Behind a push plate at the rear of a delivery robot sit its emergency stop, power button and brake release knob. This part carries them. Make 2,000 a year.

Datum: robot axis and underside of the steel deck above; y to the rear, mm.

- Deck: 4.5 holes at (±30, 151), screwed from above.
- Front face of the panel at y 169.
- Stop switch at x 0, 52 down, on a 40 mm collar; the two others at x ±38, 47 down. All have M16 necks and ring nuts behind.
- Two return springs push on the face at x ±57, 41 down; their guide pegs, up to 5 thick there, pass through.
- A 1 mm cord is knotted behind x -25, 66 down.
- Load: a 100 N blow on the stop.
- Nuts hang under the deck at (±75, 130), 12 across.
- The cover's inside is at radius 201.

A blow on the stop must not bend its mounting, or the switch might not latch. The panel is an angle of 3 mm S235: a flange under the deck and a face 134 mm wide that hangs down to 72 mm. It is laser cut, bent once, tumbled so that the cord's hole has no sharp edge, and zinc plated.

The 100 N acts about 50 mm below the flange and makes 5 N m. The weakest line runs through the two screw holes, where 123 mm of width are left: 123 x 3² / 6 = 185 mm³, so 27 MPa.

The flange runs from y 139.5 to the bend, clear of the nuts under the deck, and takes two M4 clinch nuts, so the screws go in from above. The switch holes are 16.3 mm. Holes of 6.5 mm let the pegs through but leave a seat for the springs, and a 3 mm hole takes the cord.

The model, in OpenSCAD:

```openscad
// Switch panel. z is the height above the floor: the underside of the deck, the brief's datum, is z = 464.

$fn = 96;
eps = 0.01;

HEAD_R = 204;  // outside of the cover and the push plate
// push plate, its pad, and the gap that lets the plate snap in without working the stop
CRESCENT_T = 2.5;
STOP_PAD = [10, 3];
STOP_GAP = 1;
TETHER_X = -25;
TETHER_Z = 398;
TETHER_HOLE = 3;
RETURN_SPRINGS = [[-57, 423], [57, 423]];
RETURN_HOLE = 6.5;
CLINCH_HOLE = 5.4;
PLATE_T = 3;
DOOR_DECK_Z = 464;
MUSHROOM_H = 27;
STOP_COLLAR_T = 1.5;
STOP_SEAT_Y = HEAD_R - CRESCENT_T - STOP_PAD[1] - STOP_GAP - MUSHROOM_H;
SWITCH_PANEL_Y = STOP_SEAT_Y - STOP_COLLAR_T;
SWITCH_PANEL_SCREWS = [[-30, 151], [30, 151]];
SWITCH_PANEL_W = 134;
STOP_BUTTON_Z = 412;
BUTTONS = [[-38, 417], [38, 417]];
BUTTON_D = 16;
BUTTON_HOLE = BUTTON_D + 0.3;  // 16 mm panel holes, IEC 60947-5-1

// Points of a quarter arc about c, from +x to +y.
function quarter(c, r) =
    [for (i = [0 : $fn / 4]) c + r * [cos(i * 360 / $fn), sin(i * 360 / $fn)]];

function reversed(points) = [for (i = [len(points) - 1 : -1 : 0]) points[i]];

// A strip along x with its outer corner at (y, z), bent once;
// the inside radius is one thickness.
module bent(y, z, y_end, z_end, thickness, width) {
    centre = [y - 2 * thickness, z - 2 * thickness];
    rotate([90, 0, 90])
        linear_extrude(width, center = true)
            polygon(concat(
                [[y, z_end]],
                quarter(centre, 2 * thickness),
                [[y_end, z], [y_end, z - thickness]],
                reversed(quarter(centre, thickness)),
                [[y - thickness, z_end]]
            ));
}

// Holes through the upright leg, at spots (x, z).
module panel_holes(spots, d) {
    for (p = spots)
        translate([p[0], SWITCH_PANEL_Y + eps, p[1]])
            rotate([90, 0, 0])
                cylinder(d = d, h = PLATE_T + 2 * eps);
}

module switch_panel() {
    difference() {
        bent(SWITCH_PANEL_Y, DOOR_DECK_Z,
             SWITCH_PANEL_Y - PLATE_T / 2 - 28, STOP_BUTTON_Z - 20,
             PLATE_T, SWITCH_PANEL_W);

        panel_holes(concat([[0, STOP_BUTTON_Z]], BUTTONS), BUTTON_HOLE);
        panel_holes([[TETHER_X, TETHER_Z]], TETHER_HOLE);
        panel_holes(RETURN_SPRINGS, RETURN_HOLE);

        for (p = SWITCH_PANEL_SCREWS)
            translate([p[0], p[1], DOOR_DECK_Z - PLATE_T - eps])
                cylinder(d = CLINCH_HOLE, h = PLATE_T + 2 * eps);
    }
}

switch_panel();
```
